Last gear in the drive of a rolling toy. It drives a wheel's axle through a disc, but must let go when a child holds the wheel.

Datum: the face of the disc that is fixed to the axle.
- The axle is 4 mm across here, and the gear is free to turn and slide on it.
- A spring, 5.4 mm outside and 4.2 mm long as fitted, pushes the gear against the disc from a shoulder 7.2 mm away.
- An 18-tooth acetal gear of module 0.5 and 20 degrees drives it at 14 mm between centres, in the 3 mm next to the disc.
- The disc is 14 mm across, and its face can be shaped to suit.
- The drive must slip at 27 to 33 mN m, either way round, and take hold again by itself.
- Speed: up to about 150 rpm, dry.
- 400,000 a year.

The centre distance settles the teeth: 2 x 14 / 0.5 - 18 = 38, on a 19 mm pitch circle. The gear is 3 mm wide, which fills the space between disc and spring. At 33 mN m a tooth carries 33 / 9.5 = 3.5 N, or about 6 MPa at its root. It is moulded in PA6, because nylon wears well against the acetal gear that drives it.

For the slip, three cone-shaped dogs stand on the face toward the disc, on a 4.5 mm radius. They are 3 mm across at the foot, 1 mm at the top and 0.7 mm high. Their flanks lie 55 degrees off the axis, so a held wheel makes them climb out against the spring. Cones slip alike in both directions, and after at most a third of a turn they drop in again. The slip torque depends on friction and needs a test.

The bore is 4.08 mm, loose enough to turn and slide on the axle.

CAD program (build123d, mm):

```python
"""Axle gear. Free on its axle; its dogs ride out of the clutch disc at 27 to 33 mN m, the drag of teeth and bore included. The disc's face lies at z = 9.3, with the gear below it and the dogs pointing up"""

import math
from build123d import *

DRAFT = 1
MODULE, BACKLASH, SHIFT = 0.5, 0.08, 0.3
AXLE_TEETH = 38
GEAR_PLAY = 0.08
AXLE_GEAR_SEAT = 4
MESH_Z = (6.3, 9.3)
DOG_RING = 4.5
DOG = (3, 1, 0.7)
DOGS = 3


def polar(at, r, angle):
    return at[0] + r * math.cos(math.radians(angle)), at[1] + r * math.sin(math.radians(angle))


def centres(*teeth):
    return MODULE * sum(teeth) / 2


def join(*solids):
    add(list(solids))


def cut(*solids):
    add(list(solids), mode=Mode.SUBTRACT)


def lean(z0, z1, draft):
    return abs(z1 - z0) * math.tan(math.radians(draft))


def rod(at, d, z0, z1, draft=DRAFT):
    """A boss, or the pin that forms a hole: d across at its tip z0, growing with the draft toward z1."""
    tip = Plane((*at, z0), x_dir=(0.8, 0.6, 0), z_dir=(0, 0, z1 - z0))
    return Solid.make_cone(d / 2, d / 2 + lean(z0, z1, draft), abs(z1 - z0), tip) if draft else Solid.make_cylinder(d / 2, abs(z1 - z0), tip)


def prism(face, z0, z1):
    return Solid.extrude(Pos(0, 0, z0) * face, (0, 0, z1 - z0))


def teeth(count, shift=0):
    """Outline of an involute spur gear of 20 degrees, with a tooth on +X. In a shifted pair the wheel takes all the backlash, so that the pinion keeps its tip land."""
    pitch, pressure, thinning = centres(count), math.radians(20), BACKLASH * (1 - shift / SHIFT)
    base, root, tip = pitch * math.cos(pressure), pitch - MODULE * (1.25 - shift), pitch + MODULE * (1 + shift)

    def half(r):
        roll = math.acos(base / max(r, base))
        return math.degrees((math.pi / 2 + 2 * shift * math.tan(pressure)) / count - thinning / (2 * pitch) + math.tan(pressure) - pressure - math.tan(roll) + roll)

    start, edges = base if base > root + 0.1 else root, []
    for k in range(count):
        at = lambda r, way, more=0: polar((0, 0), r, 360 * (k + more) / count + way * half(r))
        for way in (-1, 1):
            edges.append(Edge.make_three_point_arc(at(start, way), at((start + tip) / 2, way), at(tip, way)))
            if start > root:
                edges.append(Edge.make_line(at(root, way), at(start, way)))
        edges += [Edge.make_line(at(tip, -1), at(tip, 1)), Edge.make_three_point_arc(at(root, 1), at(root, 0, 0.5), at(root, -1, 1))]
    return Face(Wire(edges))


def dogs(grow):
    return [Solid.make_cone(DOG[0] / 2 + grow, DOG[1] / 2 + grow, DOG[2] + grow, Plane((*polar((0, 0), DOG_RING, 360 * k / DOGS), MESH_Z[1]))) for k in range(DOGS)]


with BuildPart() as gear:
    add(prism(teeth(AXLE_TEETH), *MESH_Z))
    join(*dogs(0))
    cut(rod((0, 0), AXLE_GEAR_SEAT + GEAR_PLAY, 0, 15, 0))

result = gear.part
```
